A camera drone stands on two flat arches, one ahead of its hub and one behind. This note covers the arch. Heights are from the ground, widths from the centre line.

- Two 12 mm rails end square against it at 43 either side, 307.5 high, each with an M3 thread in its middle.
- Two 8 mm skid tubes pass through it at 181 either side, 10 high.
- Tie rods, 6 across with M3 threads, meet it at (144, 229) and (179, 170) on both sides.
- The booms' undersides pass over it at 332.5.
- The lens hood pokes through the front arch and sweeps a 110 mm radius about a point 115 high on the centre line.

The aircraft weighs 70 N at most. A landing at four times that puts 70 N on each foot. Outdoors, in dry weather. We build 300 a year, with no money for a mould.

A flat part with holes in one direction suits routing from sheet, and 300 a year doesn't pay for a mould. G10 glass-epoxy is light and costs far less than carbon sheet.

The outline is an arch 414 wide and 319 high. It is 46 deep at the crown, where the rails hold it, and about 25 in the lower legs. In its plane, 70 N on a foot acts 138 outside the rail: 9.7 N m on a 46 x 3 section, about 9 MPa.

Sideways buckling sets the thickness. Below the lower rod the leg is 160 long and about 24 x 3. With its foot taken as free it buckles at π² x 18,000 x 54 / (4 x 160²) = 94 N, against 70. At 2 mm it would fail at 28 N.

The toes are rounded at 10 mm about the skids, which leaves 6 of wall round the 8.1 holes. A round hole and three slots a side take out weight where the band is broad.

The model, in OpenSCAD:

```openscad
// Leg arch, lying flat: x from the centre line, y up from the ground, thickness along z.

$fn = 360;

SIDES = [-1, 1];
SHEET = 2;
M3_CLEAR = 3.2;
BOOM_Z = 342;
HUB_GAP = 23;
HUB_BOTTOM = BOOM_Z - HUB_GAP / 2 - SHEET;
LEG_T = 3;
SKID_X = 181;
SKID_Z = 10;
SKID_D = 8;
LEG_OUTER = [207, 112];  // radius and height of its centre
LEG_INNER = [180, 93];
LEG_OUTER_BOW = [203, 58];
LEG_INNER_BOW = [178, 52];
LEG_HOLE = [63, 290];
LEG_HOLE_D = 20;
LEG_SLOTS = [
    [[96, 269], [129, 242], 17],
    [[153, 209], [168, 187], 12],
    [[184, 150], [189, 133], 11],
];
LEG_RODS = [[144, 229], [179, 170]];
RAIL_X = 43;
BRACKET_FOOT = 21;
RAIL_Z = HUB_BOTTOM - BRACKET_FOOT;
eps = 0.01;

function polar(r, angle) = r * [cos(angle), sin(angle)];

// centre of the circle through three points
function arc_centre(a, b, c) =
    let (u = b - a, v = c - a, uu = u * u, vv = v * v)
    a + [v.y * uu - u.y * vv, u.x * vv - v.x * uu] / (2 * cross(u, v));

// arc of less than half a turn from a through b to c, without the end point c
function three_point_arc(a, b, c) =
    let (
        m = arc_centre(a, b, c),
        p = a - m,
        q = c - m,
        start = atan2(p.y, p.x),
        sweep = atan2(cross(p, q), p * q),
        n = ceil($fn * abs(sweep) / 360)
    )
    [for (i = [0 : n - 1]) m + polar(norm(p), start + sweep * i / n)];

toe_out = [SKID_X, SKID_Z] + polar(SKID_Z, -20);
toe_in = [SKID_X, SKID_Z] + polar(SKID_Z, 168);

// right leg, from the outer arc down round the toe and up to the inner arc
leg = concat(
    three_point_arc(LEG_OUTER, LEG_OUTER_BOW, toe_out),
    three_point_arc(toe_out, [SKID_X, 0], toe_in),
    three_point_arc(toe_in, LEG_INNER_BOW, LEG_INNER)
);

module outline() {
    polygon(concat(
        leg,
        [for (a = [0 : 180]) [0, LEG_INNER[1]] + polar(LEG_INNER[0], a)],
        [for (i = [len(leg) - 1 : -1 : 0]) [-leg[i].x, leg[i].y]],
        [for (a = [179 : -1 : 1]) [0, LEG_OUTER[1]] + polar(LEG_OUTER[0], a)]
    ));
}

module slot(from, to, width) {
    hull()
        for (at = [from, to])
            translate(at) circle(d = width);
}

module hole(at, d) {
    translate(at) circle(d = d);
}

module openings() {
    for (s = LEG_SLOTS)
        slot(s[0], s[1], s[2]);
    hole(LEG_HOLE, LEG_HOLE_D);
    hole([SKID_X, SKID_Z], SKID_D + 0.1);
    hole([RAIL_X, RAIL_Z], M3_CLEAR);
    for (at = LEG_RODS)
        hole(at, M3_CLEAR);
}

difference() {
    linear_extrude(LEG_T) outline();
    for (side = SIDES)
        scale([side, 1, 1])
            translate([0, 0, -eps])
                linear_extrude(LEG_T + 2 * eps) openings();
}
```
